- Stiffens the latch edge of a thin sheet-metal parcel door, 301 mm high, and backs up the pin by which the door is held shut.
- Datum: the pin's axis on the door's inner face, at mid-height.
- Pin: stands on the stiffener, on an M5 stud from the door.
- Seal: its foot begins 7 mm toward the free edge, and 139 mm above and below. It is squeezed by 1.5 mm and must stay shut.
- Hinge side: a brace ends 24.5 mm away.
- Frame: the opening begins 7.5 mm behind the door. It reaches 137.5 mm down and 140.5 up; its upright's edge is 17 mm toward the hinge. The door's rim stops 0.5 mm short of the frame.
- Load: 100 N pulling at a free corner of the locked door.
- 400 a year.

With the door held only at mid-height, a pull at its corner bends the latch edge over about 150 mm: 15 N m. A standard 30 x 20 x 2 angle in 6063-T6 takes that alone at about 72 MPa through its hole. It gives some 0.5 mm on either side of the pin. The door also rocks on the pin until its rim meets the frame at the other corner, so the pulled corner comes out by about 0.5 + 2 x 0.5 = 1.5 mm, which is all of the seal's squeeze. The thin door adds to that, so the seal opens there, and the angle as drawn misses this need. It must become a 30 x 30 x 2, which gives some 0.16 mm: the corner then comes out by about 0.5 + 2 x 0.16 = 0.8 mm, and the longer leg still misses the upright as the door swings. Whether the thin door stays within the 0.7 mm that is left is to be tested.

It is sawn to 266 mm, drilled once in a jig, powder coated except on its bonding face, and glued to the door. The wide leg fills the space between brace and seal. A 5.5 mm hole, 24 mm from the corner, lets the stud through, and the pin clamps the angle as well.

The 20 mm leg stands into the opening, 5 mm clear of the upright, and still misses it as the door swings. The ends are sawn at 30 degrees, which leaves about 16 mm or more between the leg's tip and the frame.

The model, in build123d:

```python
"""Lower stiffener.

The origin is the angle's outer corner on the door's inner face, at mid-height, 24 mm from the pin's axis toward the hinge.
x points to the door's free edge, y into the locker and z along the latch edge.
"""

import math
from build123d import *

SEAM = 0.5
BRACE = (23, 276)
STRIKER_AT = 300.5
STIFFENER = (30, 20)
STIFFENER_T = 2
STIFFENER_AT = BRACE[1] + SEAM
STIFFENER_LENGTHS = (266, 144)
STIFFENER_BEVEL = 30
ON_BASE = (Align.CENTER, Align.CENTER, Align.MIN)


def tan(degrees):
    return math.tan(math.radians(degrees))


def rounded(points, inset=0):
    """A polygon of (x, y) and (x, y, corner radius), with its outline moved inward by inset."""
    with BuildSketch(mode=Mode.PRIVATE) as outline:
        corners = [p[:2] for p in points]
        clockwise = sum((b[0] - a[0]) * (b[1] + a[1]) for a, b in zip(corners, corners[1:] + corners[:1])) > 0
        Polygon(*(corners[::-1] if clockwise else corners), align=None)
        for x, y, *radius in points:
            if any(radius):
                fillet(outline.vertices().sort_by_distance((x, y, 0))[0], radius[0])
        if inset:
            offset(amount=-inset, kind=Kind.INTERSECTION)
    return outline.sketch


def pad(sketch, start, end, plane=Plane.XY, mode=Mode.ADD):
    """Extrudes a sketch between two heights over a plane."""
    with BuildSketch(plane.offset(start), mode=Mode.PRIVATE) as section:
        add(sketch)
    extrude(section.sketch, amount=end - start, dir=plane.z_dir, mode=mode)


def rod(diameter, start, end, points=((0, 0),), plane=Plane.XY, mode=Mode.ADD):
    """Cylinders between two heights over a plane."""
    with Locations(*(Location(plane) * Pos(x, y, min(start, end)) for x, y in points)):
        Cylinder(diameter / 2, abs(end - start), align=ON_BASE, mode=mode)


def bore(diameter, start, end, points=((0, 0),), plane=Plane.XY):
    rod(diameter, start, end, points, plane, Mode.SUBTRACT)


length = STIFFENER_LENGTHS[0]

(width, height), t = STIFFENER, STIFFENER_T
short = length / 2 - height * tan(STIFFENER_BEVEL)
with BuildPart() as angle:
    pad(rounded([(0, 0), (width, 0), (width, t), (t, t), (t, height), (0, height)]), -length / 2, length / 2)
    pad(rounded([(0, -length / 2), (height, -short), (height, short), (0, length / 2)]), 0, width, Plane.YZ, Mode.INTERSECT)
    bore(5.5, -t, 0, [(STRIKER_AT - STIFFENER_AT, 0)], Plane.XZ)

result = angle.part
```
